A lift motor has to sit on the front end of a drone's boom, with a lamp under it. Two per aircraft, 40 a year.

Datum: rotor axis and boom axis, y toward the boom, z up. The carbon tube, 35 outside and 33 inside, ends at y = 40, and a 3 mm pin comes up through it at y = 57.5. The motor's base lies at z = -3. It has four M4 threads, 6 deep, on a 30 mm circle at 45 degrees.

The lamp's round board, 50 across, hangs at z = -16 on two M3 screws at y = ±18, and a thin lead from the boom must reach it. The motor's three leads end in a 13 mm plug, which lies inside the boom's end. A pod with a bore of 59.8 surrounds everything.

The rotor pulls up to 65 N, and the motor's torque peaks at 2.1 N m. The pod is open to rain.

Everything but the motor's seat is round about the boom, so I turn this from 6061-T6 bar to 35 mm and mill the rest. A spigot of 32.9 x 35 bonds into the tube, and the pin's hole clocks it so that the rotor stands upright.

The bar is milled down to a shelf 5 mm thick. An M4 x 10 screw from below then has 5 mm of thread in the motor, without bottoming. Under the shelf a keel 12 mm wide stays down to z = -16. It stiffens the shelf, carries the lamp's M3 threads, and leaves room for the screw heads on both sides.

A 30 mm bore opens straight onto the shelf, so plug and leads slide in from the motor's side. That leaves only a 2.5 mm crescent of metal at the shelf's root, about 220 mm³. The rotor bends it with 65 N x 30 mm = 2 N m, or 9 MPa. A 6 mm hole passes the lamp's lead.

The part in build123d (millimetres):

```python
"""Front mount."""

from build123d import *

BOOM_D = 35
SPIGOT_D = 32.9
SPIGOT_L = 35
SPIGOT_CHAMFER = 0.6
BOOM_PIN = (3, 4)
BOOM_PIN_AT = SPIGOT_L / 2
MOUNT_SHOULDER, MOUNT_NOTCH, MOUNT_NOSE, MOUNT_BORE, MOUNT_FLOOR, FLAT_L, FLAT_W = 40, 30, 24, 30, 27, 44, 12
SHELF_Z, SHELF_T, KEEL_Z, KEEL_W, LAMP_SCREW_Y, LAMP_LEAD_Y, LAMP_LEAD_HOLE_D = -3, 5, -16, 12, 18, 24.5, 6
LAMP_BOARD_D = 50
MOTOR_PCD = 30
CLEARANCE = {2: 2.4, 2.2: 2.5, 2.9: 3.2, 3: 3.4, 4: 4.5}
STANDING = (Align.CENTER, Align.CENTER, Align.MIN)
ADD = Mode.ADD
CUT = Mode.SUBTRACT
MOUNT_PIN_Y = MOUNT_SHOULDER + BOOM_PIN_AT
MOTOR_HOLES = PolarLocations(MOTOR_PCD / 2, 4, 45).local_locations
LAMP_HOLES = [Pos(0, side * LAMP_SCREW_Y) for side in (1, -1)]


def round_on(places, d, start, end, mode=ADD):
    """A boss or a bore along the z of each place."""
    with Locations(*(place * Pos(0, 0, start) for place in places)):
        Cylinder(d / 2, end - start, align=STANDING, mode=mode)


def square_on(places, x, y, z, mode=ADD):
    """A pad or a pocket between limits, in the frame of each place."""
    with Locations(*(place * Pos(x[0], y[0], z[0]) for place in places)):
        Box(x[1] - x[0], y[1] - y[0], z[1] - z[0], align=Align.MIN, mode=mode)


def wide(size):
    return -size / 2, size / 2


def turned(points, axis=Axis.Z):
    """Revolves an outline of (radius, length) points about z or y."""
    with BuildSketch(Plane.XZ if axis == Axis.Z else Plane.XY) as outline:
        Polygon(*points, align=None)
    revolve(outline.sketch.face(), axis)


def spigot(shoulder, bore):
    """The outline of a spigot for a boom tube, from its shoulder to its bore."""
    end, r = shoulder + SPIGOT_L, SPIGOT_D / 2
    return [(BOOM_D / 2, shoulder), (r, shoulder), (r, end - SPIGOT_CHAMFER), (r - SPIGOT_CHAMFER, end), (bore / 2, end)]


def motor_shelf(corner=0):
    """Mills a round bar down to the shelf that carries a motor, with a keel below for the lamp."""
    with BuildSketch(Plane.YZ) as notch:
        with Locations((0, SHELF_Z)):
            Rectangle(2 * MOUNT_NOTCH, BOOM_D, align=(Align.CENTER, Align.MIN))
        if corner:
            fillet(notch.vertices().group_by(Axis.Y)[0], corner)
    extrude(notch.sketch, BOOM_D, both=True, mode=CUT)
    square_on([Pos()], wide(BOOM_D + 2), wide(LAMP_BOARD_D + 2), (-BOOM_D, KEEL_Z), CUT)
    with BuildSketch(Plane.XY.offset(SHELF_Z - SHELF_T)) as flats:
        with GridLocations(KEEL_W + FLAT_W, 0, 2, 1):
            SlotOverall(FLAT_L, FLAT_W, rotation=90)
    extrude(flats.sketch, -BOOM_D, mode=CUT)
    round_on(MOTOR_HOLES, CLEARANCE[4], -BOOM_D, 0, CUT)
    round_on(LAMP_HOLES, 3, -BOOM_D, 0, CUT)
    round_on([Pos(0, LAMP_LEAD_Y)], LAMP_LEAD_HOLE_D, -BOOM_D, 0, CUT)
    round_on([Pos(0, MOUNT_PIN_Y)], BOOM_PIN[0], -BOOM_D, 0, CUT)


with BuildPart() as mount:
    turned([(0, -MOUNT_NOSE), (BOOM_D / 2 - 1, -MOUNT_NOSE), (BOOM_D / 2, 1 - MOUNT_NOSE), *spigot(MOUNT_SHOULDER, MOUNT_BORE), (MOUNT_BORE / 2, MOUNT_FLOOR), (0, MOUNT_FLOOR)], Axis.Y)
    motor_shelf()

result = mount.part
```
